Keep the soldered undersides of a mains supply's two boards from touching the earthed steel floor below them.

- Origin: on the centre line at the supply's front face, 1.6 ahead of the floor's edge; x across, y back, in mm.
- Flat floor: x ±73.2, y 1.6 to 108.7, but for two grooves at x ±46, 5.2 wide and 1.1 deep, from y 15 to 105, and two notches in the rear edge at x ±57.5, 8 wide, from y 107.3 back.
- Boards above: within x ±70, y 28 to 105.5. Trimmed leads end 2.6 above the floor, at up to 600 V peak.
- Standoffs, 4.2 across, at (±66, 32), (±66, 88), (-1, 32), (24, 80.5), (66, 99.25) and (±24.13, 102.79).
- Nuts, 6.3 across and 1.5 high, at (±57.5, 100).
- An earth terminal at (58, 17), 8 across, must sit on bare steel.
- Surroundings reach roughly 60 °C; the material must not spread flame.
- It has to stay put without extra fasteners. 4,000 a year.

With only 2.6 under the leads, a film is the natural form: 0.5 of flame-retardant polycarbonate leaves about 2.1 of air above it. It is self-adhesive, and the standoffs locate it.

The sheet is 146 x 82 and spans y 26 to 108. That covers the boards with 2 or more to spare on every side, stays clear of the floor's side bends, and ends 5 short of the earth terminal. The film bridges the two grooves and hangs 0.7 over the notches, where it touches nothing.

Nine 5 mm holes clear the standoffs by 0.4 all round, and two 7 mm holes clear the nuts. The narrowest web, between a nut and its neighbouring standoff, is about 2.5.

A steel-rule die cuts the outline and all the holes in one stroke. It is cheap enough for 4,000 a year, and the R2 corners are less likely to lift than sharp ones.

The part in FreeCAD (millimetres):

```python
"""Insulator. The origin here is the film's middle, 67 behind the brief's; its adhesive underside lies at z = 0."""

import FreeCAD as App
import Part
from FreeCAD import Vector

CORNER_R = 2
BODY_BACK = 110
HOOK_XS = (-57.5, 57.5)
HOOK_NECK, HOOK_PAD = 5, 10  # the cover's hooks reach under the floor, and each widens to a square pad
HOOK_L = HOOK_NECK + HOOK_PAD
HOOK_SCREWS = [(x, BODY_BACK - HOOK_L + HOOK_PAD / 2) for x in HOOK_XS]  # they hold the hooks to the floor, in its two nuts
FILM_W, FILM_L, FILM_T, FILM_Y = 146, 82, 0.5, 67
CONVERTER_Y = 60
CONVERTER_HOLES = [(x, y) for x in (-66, 66) for y in (-28, 28)] + [(-1, -28), (24, 20.5)]
GRID = 2.54
SOCKET_HOLES = [(-9.5 * GRID, GRID), (9.5 * GRID, GRID)]
OUTPUT_Y = 99.25
OUTPUT_HOLE = (66, 0)
SOCKET_Y = 1
OUTPUT_SOCKET_HOLES = [(x, y + SOCKET_Y) for x, y in SOCKET_HOLES]
M3_POSTS = [(x, y + CONVERTER_Y) for x, y in CONVERTER_HOLES] + [(OUTPUT_HOLE[0], OUTPUT_Y)]
SOCKET_POSTS = [(x, y + OUTPUT_Y) for x, y in OUTPUT_SOCKET_HOLES]

film = Part.makeBox(FILM_W, FILM_L, FILM_T, Vector(-FILM_W / 2, -FILM_L / 2, 0))
corners = [e for e in film.Edges if e.BoundBox.ZLength > FILM_T / 2]
film = film.makeFillet(CORNER_R, corners)

holes = [Part.makeCylinder(5 / 2, FILM_T + 2, Vector(x, y - FILM_Y, -1)) for x, y in M3_POSTS + SOCKET_POSTS]
holes += [Part.makeCylinder(7 / 2, FILM_T + 2, Vector(x, y - FILM_Y, -1)) for x, y in HOOK_SCREWS]
film = film.cut(Part.makeCompound(holes))

result = film
Part.show(result)
```
